Behind the tallest open space of a bookcase cabinet we need a closure that also stops the frame from leaning sideways. It carries no shelf load.

Heights are from the mid-thickness of the panel under the space, and widths from the cabinet's centre line. The panel above is centred at 580 mm. The side boards are 18 mm thick, with inner faces at ±467, and have screw pilots at ±476 at heights 41.5, 289.5 and 537.5. All rear edges are level.

Neighbouring closures continue above and below. At each of the two panels, one row of 3 mm screws with 10 mm heads runs between the sheets and must clamp both. There is 5 mm of depth behind the frame, of which screw heads take 2. The front face is seen. The buyer screws it on, and off for a move. 800 a year.

With 2 mm taken by the screw heads, 3 mm is left, so this is a 3 mm MDF sheet. A sheet this thin is stiff in its own plane, which is what keeps the frame square, and MDF has no grain to split near the edges.

It is 576 mm high. That stops it 2 mm short of each panel's middle and, with the next sheet, leaves a 4 mm gap for the 3 mm screws. A 10 mm head then covers 3 mm of each sheet. The joint lies behind a panel, so it can't be seen from the front.

At 968 mm wide it laps 17 mm onto each side board and stays 1 mm inside its far face. Three 3.4 mm holes at each end match the pilots, 8 mm from the sheet's edge. It is sawn and drilled, with no other machining, then painted like the rest of the cabinet, as its front is seen.

The part in FreeCAD (millimetres):

```python
"""Back. The origin is on the cabinet's centre line, at the sheet's front face and lower edge,
2 mm above the middle of the panel under the space; y runs backward and z up."""

import FreeCAD as App
import Part
from FreeCAD import Vector
from math import ceil

HEIGHT, WIDTH = 2290, 1170
THICK = 25
BOARD = 18
STILE_W, RAIL_H = 118, 115
ROW_H = 300
NICHE_H = 555
BACK_T, BACK_LAP, BACK_JOINT = 3, 17, 4  # sheets of the back, their lap on the inner sides, the screws' gap between two
SMALL_CLEAR_D = 3.4
BACK_SCREW_END = 40
BACK_SCREW_PITCH = 300
OPEN_W = WIDTH - 2 * STILE_W
Z_CEILING = HEIGHT - RAIL_H
Z_SHELF = [Z_CEILING + THICK / 2 - row * (ROW_H + THICK) for row in (1, 2, 3)]
Z_CUPBOARD = Z_SHELF[2] - NICHE_H - 1.5 * THICK


def spread(low, high):
    """Heights of the screws along the end of a back sheet."""
    length = high - low - 2 * BACK_SCREW_END
    steps = ceil(length / BACK_SCREW_PITCH)
    return [round(low + BACK_SCREW_END + k * length / steps) for k in range(steps + 1)]


low, high = Z_CUPBOARD + THICK / 2 + BACK_JOINT / 2, Z_SHELF[2] - BACK_JOINT / 2
SIDE_SCREWS = [(s * (OPEN_W + BOARD) / 2, z - low) for s in (-1, 1) for z in spread(low, high)]

width = OPEN_W + 2 * BACK_LAP
sheet = Part.makeBox(width, BACK_T, high - low, Vector(-width / 2, 0, 0))
holes = [
    Part.makeCylinder(SMALL_CLEAR_D / 2, BACK_T, Vector(x, 0, z), Vector(0, 1, 0))
    for x, z in SIDE_SCREWS
]

result = sheet.cut(holes)
Part.show(result)
```
